Behind the contacts of a 250 V cord connector, three crimped joints need to be fixed, insulated and relieved of any pull. Design the piece that does this; we make 300,000 a year.

Measure back from the flat rear of the closed contact housing, 26.6 x 19.2 mm. Contact tails come out of it and are crimped to 1.5 mm² cores between 1.5 and 6.5 mm. The wires lie at y, z = (-3.6, 4), (-2.9, -4) and (2.9, -4). The 2.9 mm cores, insulated in PVC, run together into an 8 mm PVC sheath that starts at 19.5 mm.

A soft PVC grip is moulded over the piece afterwards and needs 1.5 mm of cover. Outside, the grip is 31 x 23 mm near the housing, 21.5 x 18 at 15 mm, then a 17 mm round tail whose first slot starts at 23 mm. A pull of 50 N on the cord must not load the crimps, and earth must be the last core to come taut. No strand may move towards another pole.

Only a solid filling holds every strand where it is, so this piece is moulded in place round the crimps, the cores and the sheath. Hard, self-extinguishing PVC fuses to the cable's own PVC. A pull then goes from cores and sheath into the block and not into the crimps.

It starts flat against the housing at 22 x 16 mm and narrows to 11.5 mm square with round corners, following the grip outside it. It ends at 21.5 mm, so it holds 2 mm of sheath and leaves the 1.5 mm of grip that is needed in front of the tail's first slot. A block that ran on to 22.5 mm would hold 3 mm of sheath, but leave less than 1 mm of grip there.

The earth core is set in a bow of about 1.4 mm before moulding, which gives it the spare length to come taut last.

A solid block would be thick beside the cores and slow to cool. Three pockets, open at the top, thin it there. The grip's plastic later fills them and locks the two together. Their walls have draft, so the two mould halves open freely.

CAD program (FreeCAD, mm):

```python
"""Connector inner mould.

x runs back from the connector's mating face, so the housing's flat rear is at x = 26; z points to the earth side.
"""

import math
import FreeCAD as App
import Part
from FreeCAD import Vector

POLE_PITCH, EARTH_OFFSET = 13, 8
LEAD_IN = 0.4
POLES = [(0, EARTH_OFFSET / 2), (-POLE_PITCH / 2, -EARTH_OFFSET / 2), (POLE_PITCH / 2, -EARTH_OFFSET / 2)]  # y, z of earth, line, neutral
SIDE_DRAFT = 2
SHROUD_H = 25.5
PLUG_TAIL = (58, 65, 79)
CABLE_D = 8
SHEATH_BORE = 6.4
CORE_D = 2.9
WIRE_D = 1.6
LAY_R = 1.72
CRIMPED_D = 1.25  # a crimp squeezes the 1.5 mm2 of strands by a sixth
CONNECTOR_SHEATH_X = 45.5
BUNDLE_L = 3
BUNDLE_D = 4.4
CRIMP_X, CRIMP_L, BARE = 27.5, 5, 1  # bare wire behind a crimp
CONNECTOR_SLACK = (0.8, 1.2)
STRIP, BEND_R, CHANNEL_W = 0.8, 0.8, 2.4
BACK, NECK_H, CRIMP_H = 5, 2.4, 3  # a contact's back lies BACK from the middle of its pole; heights count from there
TROUGH_T, WIRE_Y = CHANNEL_W + 2 * STRIP, STRIP + CRIMPED_D / 2 - BACK
CONTACT_SIDES = [1, -1, 1]  # the way in y that each trough opens
PLATE_T = 2
SEAT_X = 24
CARRIER_REAR = SEAT_X + PLATE_T
CONNECTOR_INNER = [(CARRIER_REAR, 22, 16, 2.5), (29, 22, 16, 2.5), (35, 17, 15, 3), (41, 14.5, 13.5, 4), (47.5, 11.5, 11.5, 4.5)]  # its end leaves 1.5 of grip before the tail's first slot
CONNECTOR_KEYS = [((29, 2.5), (37, 3.6), 3, -0.5, 1), ((28.5, 7.6), (30, 7.4), 2.4, -3, 1), ((28.5, -7.8), (30, -7.6), 2.4, -3, 1)]
CONNECTOR_WIRES = [(y + side * WIRE_Y, z) for (y, z), side in zip(POLES, CONTACT_SIDES)]


def lean(length, angle):
    return length * math.tan(math.radians(angle))


def drafted(x, w, h, r):
    """A rounded section whose sides lean in from the parting plane."""
    top = w / 2 - lean(h / 2, SIDE_DRAFT)
    points = [(w / 2, 0), (top, h / 2), (-top, h / 2), (-w / 2, 0), (-top, -h / 2), (top, -h / 2)]
    points = [Vector(x, y, z) for y, z in points]
    reach = lean(r, (90 - SIDE_DRAFT) / 2)  # from a corner to where its arc starts
    curves, last = [], points[0]
    for k in range(1, len(points)):
        corner = points[k]
        if abs(corner.z) > 1:
            back = (points[k - 1] - corner).normalize()
            ahead = (points[(k + 1) % len(points)] - corner).normalize()
            start, end = corner + back * reach, corner + ahead * reach
            middle = corner + (back + ahead).normalize() * (math.hypot(r, reach) - r)
            curves += [Part.LineSegment(last, start), Part.Arc(start, middle, end)]
            last = end
        else:
            curves.append(Part.LineSegment(last, corner))
            last = corner
    curves.append(Part.LineSegment(last, points[0]))
    return Part.Wire([curve.toShape() for curve in curves])


def grip(rows):
    """A straight band, which takes the gate, and a waist that flows from it."""
    band = Part.makeLoft([drafted(*row) for row in rows[:2]], True)
    waist = Part.makeLoft([drafted(*row) for row in rows[1:]], True, False, False, 8)
    return band.fuse(waist)


def slot(start, end, r, z):
    """A slot's outline at height z, round two centres."""
    a, b = Vector(start[0], start[1], z), Vector(end[0], end[1], z)
    along = (b - a).normalize() * r
    across = Vector(-along.y, along.x, 0)
    curves = [
        Part.LineSegment(a - across, b - across),
        Part.Arc(b - across, b + along, b + across),
        Part.LineSegment(b + across, a + across),
        Part.Arc(a + across, a - along, a - across),
    ]
    return Part.Wire([curve.toShape() for curve in curves])


def key_pocket(start, end, width, floor, side):
    """Cutter for one of an inner mould's pockets."""
    height = side * SHROUD_H / 2 - floor
    bottom = slot(start, end, width / 2, floor)
    top = slot(start, end, width / 2 + lean(height, SIDE_DRAFT / 2), floor + height)
    return Part.makeLoft([bottom, top], True, True)


def cable_room(start, end):
    return Part.makeCylinder(CABLE_D / 2, end - start, Vector(start, 0, 0), Vector(1, 0, 0))


def cone(start, end, start_d, end_d, y=0, z=0):
    return Part.makeCone(start_d / 2, end_d / 2, end - start, Vector(start, y, z), Vector(1, 0, 0))


def core_paths(wires, sheath_x, slack):
    """Each core runs in an S from its crimp to its place in the lay; earth also makes a bow."""
    paths, turn = [], math.copysign(120, -wires[1][0])
    for k, wire in enumerate(wires):
        angle = math.radians(turn * k)
        start = Vector(CRIMP_X + CRIMP_L + BARE, *wire)
        end = Vector(sheath_x, -LAY_R * math.sin(angle), LAY_R * math.cos(angle))
        step = Vector((end.x - start.x) / 4, 0, 0)
        bow = Vector(0, *slack) if k == 0 else Vector(0, 0, 0)
        curve = Part.BezierCurve()
        curve.setPoles([start, start + step, (start + end) * 0.5 + bow * (8 / 3), end - step, end])
        paths.append(curve.toShape())
    return paths


def strand(path, d):
    start = path.valueAt(path.FirstParameter)
    profile = Part.Wire([Part.Circle(start, Vector(1, 0, 0), d / 2).toShape()])
    return Part.Wire([path]).makePipeShell([profile], True, False)


def cable_end(wires, sheath_x, slack):
    """What an inner mould closes round: bared strands, cores and sheath."""
    room = cable_room(sheath_x, PLUG_TAIL[-1] + 15)
    room = room.fuse(cone(sheath_x - BUNDLE_L, sheath_x, BUNDLE_D, SHEATH_BORE + LEAD_IN))
    for wire, path in zip(wires, core_paths(wires, sheath_x, slack)):
        room = room.fuse(cone(CRIMP_X + CRIMP_L, CRIMP_X + CRIMP_L + BARE, CRIMPED_D, WIRE_D, *wire))
        room = room.fuse(strand(path, CORE_D))
    return room


def channel(start, end, height, inset=0):
    """A length of the contact's trough, from its back up to that height."""
    back, width = inset - BACK, TROUGH_T - 2 * inset
    box = Part.makeBox(end - start, height - inset, width, Vector(start, back, -width / 2))
    edges = [e for e in box.Edges if e.BoundBox.YMax < back + 0.01 and e.BoundBox.XLength > 0.01]
    return box.makeFillet(BEND_R + STRIP - inset, edges)


def contact_barrel():
    """The crimp: both wings rolled in on the wire."""
    lobe = CHANNEL_W / 4 + STRIP / 2
    lobe_y = CRIMP_H - lobe - BACK
    web_y = lobe_y + 0.75 * lobe  # the web between the lobes
    web_z = lobe - math.sqrt(lobe**2 - (0.75 * lobe) ** 2)
    half, r = TROUGH_T / 2, BEND_R + STRIP
    bend = r * (1 - math.sqrt(0.5))

    def at(y, z):
        return Vector(CRIMP_X, y, z)

    curves = [
        Part.Arc(at(-BACK, r - half), at(bend - BACK, bend - half), at(r - BACK, -half)),
        Part.LineSegment(at(r - BACK, -half), at(lobe_y, -half)),
        Part.Arc(at(lobe_y, -half), at(lobe_y + lobe, -lobe), at(web_y, -web_z)),
        Part.LineSegment(at(web_y, -web_z), at(web_y, web_z)),
        Part.Arc(at(web_y, web_z), at(lobe_y + lobe, lobe), at(lobe_y, half)),
        Part.LineSegment(at(lobe_y, half), at(r - BACK, half)),
        Part.Arc(at(r - BACK, half), at(bend - BACK, half - bend), at(-BACK, half - r)),
        Part.LineSegment(at(-BACK, half - r), at(-BACK, r - half)),
    ]
    return Part.Face(Part.Wire([curve.toShape() for curve in curves])).extrude(Vector(CRIMP_L, 0, 0))


def make_contact():
    """The contact's tail: the neck of its trough and the crimp."""
    neck = channel(CARRIER_REAR, CRIMP_X, NECK_H).cut(channel(CARRIER_REAR, CRIMP_X, NECK_H, STRIP))
    return neck.fuse(contact_barrel()).removeSplitter()


part = grip(CONNECTOR_INNER)
for key in CONNECTOR_KEYS:
    part = part.cut(key_pocket(*key))

contact = make_contact()
for (y, z), side in zip(POLES, CONTACT_SIDES):
    part = part.cut(contact.rotated(Vector(0, 0, 0), Vector(1, 0, 0), 90 - 90 * side).translated(Vector(0, y, z)))

result = part.cut(cable_end(CONNECTOR_WIRES, CONNECTOR_SHEATH_X, CONNECTOR_SLACK))
Part.show(result)
```
